Two steel columns stand on the cast-iron bed of a knitting machine, each round an upright gear shaft. I want a foot that joins such a column to the bed.

Take the shaft's axis as the datum, with "outward" pointing away from the machine's middle. The column is a tube 70 mm across. The bed's top is flat and solid from 20 mm inward to 107 mm outward and 80 mm to each side, apart from a 32 mm hole for the shaft, and can be tapped 19 mm deep. Further inward lies a separate ring, 0.5 mm lower, which must not be drilled; 100 mm inward it rises.

Belts pull the taller column with up to 200 N, 720 mm above the bed, mostly outward. At assembly the column is shifted by up to 0.5 mm until the shaft stands upright. It must find that place again after it has been taken off. Both columns use the same foot: 240 a year.

The foot has to hold 200 N x 0.72 m = 144 N m, and inward of the column there is no bed to screw it to. So the plate is lopsided: 46 mm inward, 76 mm outward, 92 mm wide.

It is milled from bright flat bar, in S235 because the column is welded in. The 70.1 mm bore takes the tube through the full 28 mm of thickness, and leaves a rim of 11 mm round it for the weld.

Two M8 screws sit 58 mm outward. When the belts pull outward, the foot tips about its outer edge, 18 mm beyond them: 144 / 0.018 / 2 = 4 kN on each, against some 15 kN of preload. Their heads are sunk in counterbores 10 mm deep.

The 9 mm screw holes allow the 0.5 mm of shift. Once the shaft stands upright, two 6 mm dowel holes, 72 mm apart, are reamed through into the bed. They bring the column back to its place.

The part in OpenSCAD (millimetres):

```openscad
// Column foot.

$fn = 192;

COLUMN_D = 70;
COLUMN_FOOT_T = 28;
COLUMN_SCREWS = [[58, -26], [58, 26]];
COLUMN_DOWELS = [[40, -36], [40, 36]];
eps = 0.01;

// Corners (x, y, radius)
column_foot_plan = [[-46, -46, 40], [76, -46, 12], [76, 46, 12], [-46, 46, 40]];

// A convex plate around the origin with rounded corners.
module plate(corners, t) {
    linear_extrude(t)
        hull()
            for (c = corners)
                translate([c.x - sign(c.x) * c.z, c.y - sign(c.y) * c.z])
                    circle(c.z);
}

// Holes down from the top face.
module holes(points, d, depth) {
    for (p = points)
        translate([p.x, p.y, COLUMN_FOOT_T - depth])
            cylinder(d = d, h = depth + eps);
}

module column_foot_holes() {
    holes(COLUMN_SCREWS, 9, COLUMN_FOOT_T + eps);
    holes(COLUMN_SCREWS, 15, 10);
    holes(COLUMN_DOWELS, 6, COLUMN_FOOT_T + 2);
}

difference() {
    plate(column_foot_plan, COLUMN_FOOT_T);
    translate([0, 0, -eps])
        cylinder(d = COLUMN_D + 0.1, h = COLUMN_FOOT_T + 2 * eps);
    column_foot_holes();
}
```
